Fixed inside a circuit breaker's trip coil, this part must attract a 5 mm armature at a fault current between 350 and 750 A and let a striker pass through it. Measured from the inner face of a steel yoke, which is 1.2 mm thick and has a 3.1 mm hole to hold the part, the armature rests at 9 mm in a tube that narrows to 5.16 mm, and must travel 2.6 mm toward the yoke; the striker's 1.4 mm stem runs on through the yoke, and its 2 mm shoulder, which starts at 4.1 mm, must end the travel before iron meets iron. The return spring is 2.9 mm across, 9.6 mm long when free and 3 mm when solid, gives 0.57 N/mm, and bears on a 2.9 mm striker head at 8 mm; 1,000,000 are needed a year.

Soft low-carbon steel suits both needs here: it carries the coil's field well and loses most of it when the current stops, and it can be cold headed. Zinc plating keeps rust out of the tube.

The body is 5 mm across, to match the armature and fit the tube. It is 6.3 mm long, so 0.1 mm of gap is left when the armature has made its 2.6 mm.

The spring needs a well. At the end of the travel its seat on the striker stands at 5.4 mm, which is already behind the core's face. The well is 3.1 mm wide and 4.8 mm deep, and its floor, at 1.5 mm, is where the striker's shoulder lands. The spring is then 3.9 mm long, clear of its solid 3 mm. A 1.7 mm bore leads the stem on.

A 3 mm stud goes through the yoke and is spread to 3.9 mm behind it.

The model, in build123d:

```python
"""Core. The blank's stud stands 0.5 out of the yoke, to be staked. That sum leaves out the bore, so it fills a head only 0.25 thick; the full 0.3 takes 0.6."""

from build123d import *

STRIP_T = 1.21
IRON_D, CORE_L, CORE_WELL, WELL_D, CORE_BORE = 5, 6.3, 4.8, 3.1, 1.7
STUD_D, STAKE_D, STAKE_H = 3, 3.9, 0.3


def rect(x0, x1, y0, y1, grow=0, mode=Mode.ADD):
    with Locations(((x0 + x1) / 2, (y0 + y1) / 2)):
        Rectangle(abs(x1 - x0) + 2 * grow, abs(y1 - y0) + 2 * grow, mode=mode)


staked = True

head = STAKE_D if staked else STUD_D
with BuildPart() as part:
    with BuildSketch(Plane.XZ):
        rect(0, IRON_D / 2, 0, CORE_L)
        rect(0, STUD_D / 2, -STRIP_T, 0)
        rect(0, head / 2, -STRIP_T - STAKE_H * (STAKE_D / head) ** 2, -STRIP_T)
    revolve(axis=Axis.Z)
    with Locations((0, 0, CORE_L)):
        CounterBoreHole(CORE_BORE / 2, WELL_D / 2, CORE_WELL)

result = part.part
```
